A linear axis needs its moving table, 200 a year. Datum: centre of the top, x along travel; depths go down.

- Guide blocks, 48 wide, tops 22 down, at x ±116, y ±67.5; M6 threads 8 deep on 35 x 35.
- Tooling: M8 at y ±67.5, x ±25, ±90, ±115, ±140, and at y 0, x ±140; 6 mm dowels at y ±67.5, x 0, ±127.5; cross key 50 x 10.
- Nut bracket: seats 25 down; M6 at x -136, -106, y ±37; 6 mm thrust pins at x -121, y ±37, standing 8 up. Bracket and nut rise 14.5 more, 59 wide (63 at the seat, where the bracket's 8.5 fillets run out), to x -71.5 (10.5 round the M8 at -140, where the nut shows through the bracket's notch).
- Screw, 25 across, axis 34.5 down.
- Grease port, 36 wide, top 20 down, x 0, y 75 to 91; M4 at x ±12, y 83.
- Skirts, 5 thick, 193 over both; M4 at x ±40, ±120, 10 down.
- Sensor flag or cable chain, through the skirts: M5 at x ±88.5, ±108.5, 17 down.
- Bellows, on both ends: M4 at y ±42, ±82, 7 down.

Loads: 6,350 N down or sideways, 3,500 N along x.

The plate is milled from 6061-T6 in two set-ups, with the edge holes drilled in a jig. It is 320 long, which leaves 20 beyond the last tooling screws.

At 25 thick its underside is the bracket's seat. The blocks sit 3 higher, in steps whose flanks form a land 86.9 wide. The front blocks are held to that land, and the 0.1 of play lets the rear ones find their own place.

A pocket 63 wide and 15.5 deep clears the nut and opens at the plate's end. It leaves only 9.5 over the nut, so the M8 hole there runs down into a boss and has 14 of thread. A channel 5 deep clears the screw by 2, and a cross groove takes the grease port.

The thrust pins enter slots 6.02 wide, which lie across the travel. They carry 1,750 N each, yet let the bracket shift sideways until its screws are tight. A lip 3 thick covers each skirt's upper edge.

The model, in build123d:

```python
"""Carriage plate. The land between the blocks lies on z = 0."""

import math
from build123d import *

GRID = 45  # pitch of the beam's slots and cores
BEAM_H = 2 * GRID
RAIL_Y = 1.5 * GRID
GAP = 0.3  # beside a milled edge that doesn't locate
PITCH = {4: 0.7, 5: 0.8, 6: 1, 8: 1.25}
TAP_DRILL = {4: 3.3, 5: 4.2, 6: 5, 8: 6.8}
CLEARANCE = {4: 4.5, 5: 5.5, 6: 6.6, 8: 9}
COUNTERBORE = {4: 8, 6: 11, 8: 14}
CHIP_ROOM = 2.5  # pitches drilled beyond a blind thread
DRILL_POINT, JIG_POINT = 140, 118  # carbide drills on the mill, HSS in the jig
LEAD_IN = 0.5
DOWEL_D = 6
DOWEL_DRILL, DOWEL_ROOM = 5.8, 1  # drilled so much deeper than reamed
DOWEL_SLOT, DOWEL_SLIP_D, DOWEL_HOLE = 8, 6.02, 10  # length, width and depth of the slot that slips over it
BELLOWS_TAP = 10
CAR_L, CAR_W, CAR_T, CAR_TOP = 320, 193, 25, 150
CAR_Z = CAR_TOP - CAR_T
CAR_LIP, CAR_CHAMFER = 3, 2  # the lip covers the skirt's edge
BLOCK_X = 116  # guide blocks, from the carriage's middle
BLOCK_SINK, BRACKET_SINK = 9, 6.5
CORNER_TAPS = [(x, t * RAIL_Y) for t in (-1, 1) for x in (-140, -115, -90, 90, 115, 140)]  # M8 for the buyer's tooling
CENTRE_TAPS = [(s * 140, 0) for s in (-1, 1)]  # a tooling screw enters 14 at most over the ball nut, and 20 in all other holes
THROUGH_TAPS = [(x, t * RAIL_Y) for t in (-1, 1) for x in (-25, 25)] + CENTRE_TAPS
BOSS_D, BOSS_TAP = 12, 14  # carries that thread down into the nut's pocket
CORNER_TAP, TOOL_DOWEL_HOLE = 20, 15  # depths
TOOL_DOWELS = [(x, t * RAIL_Y) for t in (-1, 1) for x in (-127.5, 0, 127.5)]
KEY_L, KEY_W, KEY_DEPTH = 50, 10, 10  # cross keyway
CAR_BELLOWS_Y, CAR_BELLOWS_Z = (-82, -42, 42, 82), 143
POCKET_W, POCKET_L, POCKET_DEPTH, POCKET_R = 63, 96, 15.5, 9  # over the ball nut
CHANNEL_W, CHANNEL_DEPTH = 30, 5  # over the screw
SKIRT_T = 5
SKIRT_Y = CAR_W / 2 - SKIRT_T  # inner face
SKIRT_SCREW_X, SKIRT_SCREW_Z = (-120, -40, 40, 120), 140
SKIRT_TAP = 9
FLAG_X, FLAG_Z, FLAG_TAP = (-108.5, -88.5, 88.5, 108.5), 133, 15  # M5 for a sensor flag or cable chain
RAIL_SEAT, RAIL_PLAY = 2, 0.1  # depth of the rails' grooves in the beam, and their sideways play, which the land gives the blocks too
RAIL_Z = BEAM_H - RAIL_SEAT
BLOCK_W = 48
BLOCK_HOLES = 35
BLOCK_H = 40
BLOCK_SEAT = RAIL_Z + BLOCK_H - CAR_Z
LAND_W = 2 * RAIL_Y - BLOCK_W - RAIL_PLAY  # its flanks back both rows of blocks
BLOCK_PLACES = [(s * BLOCK_X, t * RAIL_Y) for s in (-1, 1) for t in (-1, 1)]
BLOCK_SCREWS = [(x + s * BLOCK_HOLES / 2, y + t * BLOCK_HOLES / 2) for x, y in BLOCK_PLACES for s in (-1, 1) for t in (-1, 1)]
BRACKET_AT, BRACKET_SCREW_X, BRACKET_SCREW_Y = -121, 15, 37  # from the carriage's middle
BRACKET_SCREWS = [(s * BRACKET_SCREW_X, t * BRACKET_SCREW_Y) for s in (-1, 1) for t in (-1, 1)]
BRACKET_DOWELS = [(0, t * BRACKET_SCREW_Y) for t in (-1, 1)]  # in cross slots: they carry the thrust, and let the screw set the bracket sideways
PORT_T = 1.5
PORT_SCREW_X = 12
PORT_W = 36
PORT_L = 16
GROOVE_W = PORT_W + 2 * GAP  # takes the port and its fitting
SPIGOT_L = 7
PORT_Y = CAR_W / 2 + PORT_T - SPIGOT_L - PORT_L  # its inner face
PORT_FIXINGS = [(s * PORT_SCREW_X, PORT_Y + PORT_L / 2) for s in (-1, 1)]
UP = (Align.CENTER, Align.CENTER, Align.MIN)
DOWN = (Align.CENTER, Align.CENTER, Align.MAX)


def at_height(places, z):
    return [(x, y, z) for x, y in places]


def point_length(d, angle=DRILL_POINT):
    return d / 2 / math.tan(math.radians(angle / 2))


def pilot_depth(size, depth):
    return depth + CHIP_ROOM * PITCH[size]


def drilled_hole(d, depth, angle=DRILL_POINT):
    Cylinder(d / 2, depth, align=DOWN, mode=Mode.SUBTRACT)
    with Locations((0, 0, -depth)):
        Cone(0, d / 2, point_length(d, angle), align=DOWN, mode=Mode.SUBTRACT)


def tapped_hole(size, depth, angle=DRILL_POINT):
    Cylinder(size / 2, depth, align=DOWN, mode=Mode.SUBTRACT)
    drilled_hole(TAP_DRILL[size], pilot_depth(size, depth), angle)


def lead_in(d):
    Cone(d / 2 - LEAD_IN, d / 2 + LEAD_IN, 2 * LEAD_IN, align=DOWN, mode=Mode.SUBTRACT)


def bored_hole(d, depth):
    Cylinder(d / 2, depth, align=DOWN, mode=Mode.SUBTRACT)
    lead_in(d)


def dowel_hole(d, depth):
    bored_hole(d, depth)
    drilled_hole(DOWEL_DRILL, depth + DOWEL_ROOM)


def pocket(plane, outline, depth):
    """The room of a pocket under the plane, with a lead-in at its mouth."""
    with BuildPart(mode=Mode.PRIVATE) as room:
        with BuildSketch(plane):
            add(outline)
        extrude(amount=-depth)
        with BuildSketch(plane):
            add(outline)
            offset(amount=LEAD_IN)
        extrude(amount=-LEAD_IN, taper=45)
    return room.part


def dowel_slot(plane, depth):
    """Lies along the plane's x, and locates across it."""
    with BuildSketch(mode=Mode.PRIVATE) as outline:
        SlotOverall(DOWEL_SLOT, DOWEL_SLIP_D)
    return pocket(plane, outline.sketch, depth)


with BuildPart() as plate:
    Box(CAR_L, CAR_W, CAR_T, align=UP)
    chamfer(plate.edges().filter_by(Axis.X).group_by(Axis.Z)[-1], CAR_CHAMFER)
    with GridLocations(1, CAR_W - SKIRT_T, 1, 2):
        Box(CAR_L, SKIRT_T, CAR_T - CAR_LIP, align=UP, mode=Mode.SUBTRACT)
    with GridLocations(1, 2 * RAIL_Y, 1, 2):
        Box(CAR_L, 2 * RAIL_Y - LAND_W, BLOCK_SEAT, align=UP, mode=Mode.SUBTRACT)
    with BuildSketch(Plane((-CAR_L / 2, 0, 0))):
        RectangleRounded(2 * POCKET_L, POCKET_W, POCKET_R)
    extrude(amount=POCKET_DEPTH, mode=Mode.SUBTRACT)
    with Locations((*CENTRE_TAPS[0], CAR_T)):
        Cylinder(BOSS_D / 2, BOSS_TAP, align=DOWN)
    with BuildSketch():
        Rectangle(CAR_L, CHANNEL_W)
        Rectangle(GROOVE_W, SKIRT_Y, align=(Align.CENTER, Align.MIN))
    extrude(amount=CHANNEL_DEPTH, mode=Mode.SUBTRACT)
    with BuildSketch(Plane.XY.offset(CAR_T)):
        SlotOverall(KEY_L, KEY_W)
        SlotOverall(KEY_L, KEY_W, rotation=90)
    extrude(amount=-KEY_DEPTH, mode=Mode.SUBTRACT)
    with Locations(*at_height(BLOCK_SCREWS, CAR_T)):
        CounterBoreHole(CLEARANCE[6] / 2, COUNTERBORE[6] / 2, BLOCK_SINK)
    with Locations((BRACKET_AT, 0, CAR_T)), Locations(*BRACKET_SCREWS):
        CounterBoreHole(CLEARANCE[6] / 2, COUNTERBORE[6] / 2, BRACKET_SINK)
    with Locations(*at_height(CORNER_TAPS, CAR_T)):
        Cylinder(8 / 2, CORNER_TAP, align=DOWN, mode=Mode.SUBTRACT)
        Hole(TAP_DRILL[8] / 2)
    with Locations(*THROUGH_TAPS):
        Hole(8 / 2)
    with Locations(*at_height(TOOL_DOWELS, CAR_T)):
        dowel_hole(DOWEL_D, TOOL_DOWEL_HOLE)
    for x, y in BRACKET_DOWELS:
        add(dowel_slot(Plane((BRACKET_AT + x, y, 0), x_dir=(0, 1, 0), z_dir=(0, 0, -1)), DOWEL_HOLE), mode=Mode.SUBTRACT)
    with Locations(*[Plane((x, y, CHANNEL_DEPTH), z_dir=(0, 0, -1)) for x, y in PORT_FIXINGS]):
        tapped_hole(4, SKIRT_TAP)
    for s in (-1, 1):
        with Locations(*[Plane((x, s * SKIRT_Y, SKIRT_SCREW_Z - CAR_Z), z_dir=(0, s, 0)) for x in SKIRT_SCREW_X]):
            tapped_hole(4, SKIRT_TAP, JIG_POINT)
        with Locations(*[Plane((x, s * SKIRT_Y, FLAG_Z - CAR_Z), z_dir=(0, s, 0)) for x in FLAG_X]):
            tapped_hole(5, FLAG_TAP, JIG_POINT)
        with Locations(*[Plane((s * CAR_L / 2, y, CAR_BELLOWS_Z - CAR_Z), z_dir=(s, 0, 0)) for y in CAR_BELLOWS_Y]):
            tapped_hole(4, BELLOWS_TAP, JIG_POINT)

result = plate.part
```
